- Couples a piston rod to a moving plate endwise, while leaving it free sideways, so that rod and plate can't fight over alignment.
- Datum: the plate's rear face; the plate is 10 thick.
- Plate: an open fork 10 wide through the rear 5.5, then a recess 17 wide through the front 4.5. The coupling enters sideways and must not stand out in front.
- Rod: 7.92 mm, ending 1.1 behind the datum, with an M5 thread 11 deep.
- Nothing may reach more than 4 behind the datum; around it there the housing's mouth is 17 mm.
- Sideways freedom 0.3 or more each way.
- Load 141 N pushing, 106 N pulling, about 270 N at the outward stop.
- 6,000 a year.

A spool does this with one turned piece. Free-cutting steel suits 6,000 a year, and nickel plating protects it. Both flanks of the neck are cut in one chucking, as their distance sets the end play.

The neck is 9.2 mm across and 5.7 long, against a fork 10 wide and 5.5 thick: 0.4 mm free sideways and 0.2 endwise. The flanges are 16 mm across, 3 thick behind and 4 in front. The rear one still has 0.5 mm all round in the housing's mouth.

A socket 2 deep centres the spool on the rod, whose end bears on its floor. An M5 countersunk screw sinks into an 11.4 mm seat, so the front stays flush. At 3 N m it pulls with 3 kN, or about 68 MPa across the neck.

The model, in build123d:

```python
"""Floating bush. z = 0 is its rear face; the rod's end bears on the floor of the socket there."""

from build123d import *

EDGE = 0.3  # broken edges and the mouths of holes
PLATE_T = 10
FORK_RECESS_DEPTH = 4.5
BUSH_D, BUSH_REAR_L = 16, 3
BUSH_NECK_D, BUSH_FRONT_L, BUSH_END_PLAY = 9.2, 4, 0.2
BUSH_HOLE_D, BUSH_SINK_D = 5.3, 11.4  # for ISO 10642 M5
BUSH_SOCKET_L = 2  # centres the bush on the rod
ROD_SIZE = 8
BUSH_NECK_L = PLATE_T - FORK_RECESS_DEPTH + BUSH_END_PLAY
BUSH_L = BUSH_REAR_L + BUSH_NECK_L + BUSH_FRONT_L
UP = (Align.CENTER, Align.CENTER, Align.MIN)


def sunk_hole(d, depth, mouth=EDGE):
    CounterSinkHole(d / 2, d / 2 + mouth, depth, counter_sink_angle=90)


def ring_cut(inner_d, outer_d, z, width):
    """A groove round the z axis, from z upward."""
    with BuildSketch(Plane.XY.offset(z), mode=Mode.PRIVATE) as groove:
        Circle(outer_d / 2)
        Circle(inner_d / 2, mode=Mode.SUBTRACT)
    extrude(groove.sketch, width, mode=Mode.SUBTRACT)


with BuildPart() as bush:
    Cylinder(BUSH_D / 2, BUSH_L, align=UP)
    ring_cut(BUSH_NECK_D, BUSH_D, BUSH_REAR_L, BUSH_NECK_L)
    chamfer([e for e in bush.edges().filter_by(GeomType.CIRCLE) if e.radius > BUSH_NECK_D / 2 + EDGE], EDGE)
    with Locations((0, 0, BUSH_L)):
        sunk_hole(BUSH_HOLE_D, BUSH_L, (BUSH_SINK_D - BUSH_HOLE_D) / 2)
    with Locations(Plane.XY.rotated((180, 0, 0))):
        sunk_hole(ROD_SIZE, BUSH_SOCKET_L)

result = bush.part
```
